The free-running front wheel of a toy's track turns on a stub that stands out from a plastic slider.

Datum: the slider's inner face, z outward.

- Slider: 3.92 mm bore up to z = 10.1, with a pocket 5.8 mm wide and 1 mm deep at z = 0. That face rubs on a flat floor, so nothing may stand out of it.
- Wheel: its bore is 4.1 mm at the narrowest, and its hub runs from z = 10.4 to 24.9. It must spin freely.
- An M2.5 x 6 screw with a 5.6 mm head keeps the wheel on, and must be able to be done up tight.
- Loads at z = 24.9: 44 N upward and 23 N rearward.
- Indoors, greased; 200,000 a year.

The two loads add up to 50 N. With a lever of 14.8 mm to the slider's end they bend the axle with about 735 N mm. At 4 mm diameter that is 117 MPa, comfortable for cold-headed low-carbon steel.

Heading forms the 5.6 mm head from the wire without cutting, which suits 200,000 a year. The head is 0.8 mm thick and sits 0.2 mm below the sliding face. It stops the axle from being pulled out through the slider. The shank is pressed into the 3.92 mm bore.

The axle ends at z = 25.1, 0.2 mm beyond the hub. The screw therefore tightens against steel and the wheel stays free. The M2.5 thread is 7 mm deep in a 9 mm hole, which ends well outside the slider, where bending is greatest.

The part in OpenSCAD (millimetres):

```openscad
// Idler axle.

$fn = 96;

WALL = 2.5;
RIM_W = 116.7;
HUB_FLOOR = -6;
POD_BACK = [[7.2, 83.2], [12, 73]];
POD_FLOOR_W = POD_BACK[0][1] + WALL;
SLIDE_PLAY = 0.1;
AXLE_D = 4;
AXLE_HEAD = [5.6, 0.8];  // diameter, height
SLIDER_W = POD_FLOOR_W + SLIDE_PLAY;
AXLE_L = RIM_W + HUB_FLOOR + 0.2 - SLIDER_W;

WHEEL_THREAD = 2.5;
TAP_DRILL = 2.05;
TAP_DEPTH = 7;
DRILL_DEPTH = 9;

eps = 0.01;

// The M2.5 hole for the wheel screw.
module tapped_end(length) {
    major = WHEEL_THREAD / 2;
    minor = TAP_DRILL / 2;
    translate([0, 0, length])
        rotate_extrude()
            polygon([
                [0, eps],
                [major, eps],
                [major, -TAP_DEPTH],
                [minor, -TAP_DEPTH],
                [minor, -DRILL_DEPTH],
                [0, -DRILL_DEPTH - minor / tan(59)]
            ]);
}

module axle_profile() {
    head = AXLE_HEAD[0];
    high = AXLE_HEAD[1];
    r = AXLE_D / 2;
    polygon([
        [0, 0.2],
        [head / 2 - 0.2, 0.2],
        [head / 2, 0.4],
        [head / 2, high + 0.2],
        [r, high + 0.2],
        [r, AXLE_L - 0.2],
        [r - 0.2, AXLE_L],
        [0, AXLE_L]
    ]);
}

module axle() {
    difference() {
        rotate_extrude() axle_profile();
        tapped_end(AXLE_L);
    }
}

axle();
```
